Lower half of a table-top speed controller, one a year, used indoors. Datum: middle of the sloping panel's face; x right, y up the slope, z out of the panel.

- Table: 30° to the panel, 42.5 mm below the datum.
- Upper half: its skirt ends at z −10 with an opening of 188 × 92 mm. Four bosses with 2.35 mm pilot holes end at (±78, ±28, −22).
- Circuit board: underside at z −15.6. At (48, 0), round an 8 mm hole, a knob's hub presses on it with up to 50 N.
- Heat sink under the board at x 36, near the back, 25 mm deep. It sheds about 3 W and needs air.
- Through the back wall: an outlet with a 13 mm square snap-in neck at x −4, z −19, and a supply jack with an 8 mm thread at x −60, z −52.
- It must open from below for service.

The table and the panel meet at 30°, so the base is a wedge-shaped tub. For a single piece I sinter it in PA12, which needs no mould and no supports under the towers.

- The walls are 2 mm. The rim measures 187.4 × 91.4 mm and rises to z −7, 3 mm inside the skirt, which locates the halves.
- Four 10 mm towers meet the bosses at z −22. Each has a 2 mm cap with a 3.2 mm screw hole, and a 6.6 mm bore from below that admits the screw's head and the driver.
- A fifth tower touches the board under the knob. Round the board's hole they touch on 28 mm², so 50 N gives 1.8 MPa and the board doesn't bend.
- Eight slots of 2 × 36 mm lie right behind the heat sink.
- The outlet's hole is 13.2 mm square and the jack's 8.2 mm round, each 0.2 mm over its part.

The part in CadQuery (millimetres):

```python
"""Controller base."""

import math
import cadquery as cq

RUN = 0.2
PANEL = (192, 96, 10)
PANEL_AT = (479, -225, 42.5)
PANEL_SLOPE = 30
CASE_WALL = 2
DIAL_X = 48
BOARD_AT = (19, 0, -15.6)  # its underside, which carries the parts
REGULATOR_AT = (36, 22)
CASE_BOSSES = [(x, y) for x in (-78, 78) for y in (-28, 28)]
BOSS_END = -22
SCREW_HOLE = 3.2
TOWER_D, TOWER_BORE = 10, 6.6
RIM_Z = -7
BACK_WALL = PANEL[1] / 2 - CASE_WALL - 0.3
TERMINAL_AT = (-4, -19)  # along the back wall, and below the panel
TERMINAL_NECK = 13
JACK_AT = (-60, -52)
VENTS_AT, VENT, VENTS = (REGULATOR_AT[0], -34), (2, 36), 8  # slots in the back wall, behind the heat sink
SIDE_LEAN = 8


def table_plane():
    """The table as the sloping panel sees it."""
    slope = math.radians(PANEL_SLOPE)
    up = cq.Vector(0, math.sin(slope), math.cos(slope))
    return cq.Plane(origin=up * -PANEL_AT[2], xDir=(1, 0, 0), normal=up)


def tub(inset):
    """The base's outside, or with a wall's inset its inside."""
    length, width = (size - 2 * (CASE_WALL + inset) - 0.6 for size in PANEL[:2])
    deep, knee = 90, -PANEL[2] - 1
    foot = length / 2 - deep * math.tan(math.radians(SIDE_LEAN))
    sides = (
        cq.Workplane("XZ")
        .polyline([(-length / 2, 0), (-length / 2, knee), (-foot, knee - deep), (foot, knee - deep), (length / 2, knee), (length / 2, 0)])
        .close()
        .extrude(width, both=True)
    )
    below_table = cq.Workplane(table_plane()).workplane(offset=inset).rect(2 * length, 4 * width).extrude(-deep)
    return (
        cq.Workplane("XY", origin=(0, 0, RIM_Z))
        .workplane(invert=True)
        .rect(length, width)
        .extrude(deep, taper=1)
        .intersect(sides)
        .cut(below_table)
    )


def back_seats():
    """The holes for the output terminal and the supply jack, and the vents, through the back wall."""
    return (
        cq.Workplane("XZ", origin=(0, BACK_WALL, 0))
        .moveTo(*TERMINAL_AT)
        .rect(TERMINAL_NECK + RUN, TERMINAL_NECK + RUN)
        .moveTo(*JACK_AT)
        .circle(4.1)
        .center(*VENTS_AT)
        .rarray(3 * VENT[0], 1, VENTS, 1)
        .rect(*VENT)
        .extrude(2 * CASE_WALL, both=True)
    )


def hanging(points, top, diameter, length):
    """Upright cylinders that go down from a height."""
    return cq.Workplane("XY", origin=(0, 0, top)).pushPoints(points).circle(diameter / 2).extrude(-length)


def make_controller_base():
    """A wedge-shaped tub whose rim goes up inside the top."""
    deep = 70
    dial = [(DIAL_X, 0)]
    inside = (
        tub(CASE_WALL)
        .cut(hanging(CASE_BOSSES, BOSS_END, TOWER_D, deep))
        .cut(hanging(dial, BOARD_AT[2], TOWER_D, deep))  # takes a hand's weight from the dial's hub, through the board
    )
    return (
        tub(0)
        .cut(inside)
        .cut(hanging(CASE_BOSSES, BOSS_END, SCREW_HOLE, CASE_WALL))
        .cut(hanging(CASE_BOSSES, BOSS_END - CASE_WALL, TOWER_BORE, deep))
        .cut(hanging(dial, BOARD_AT[2] - CASE_WALL, TOWER_BORE, deep))
        .cut(back_seats())
    )


result = make_controller_base()
```
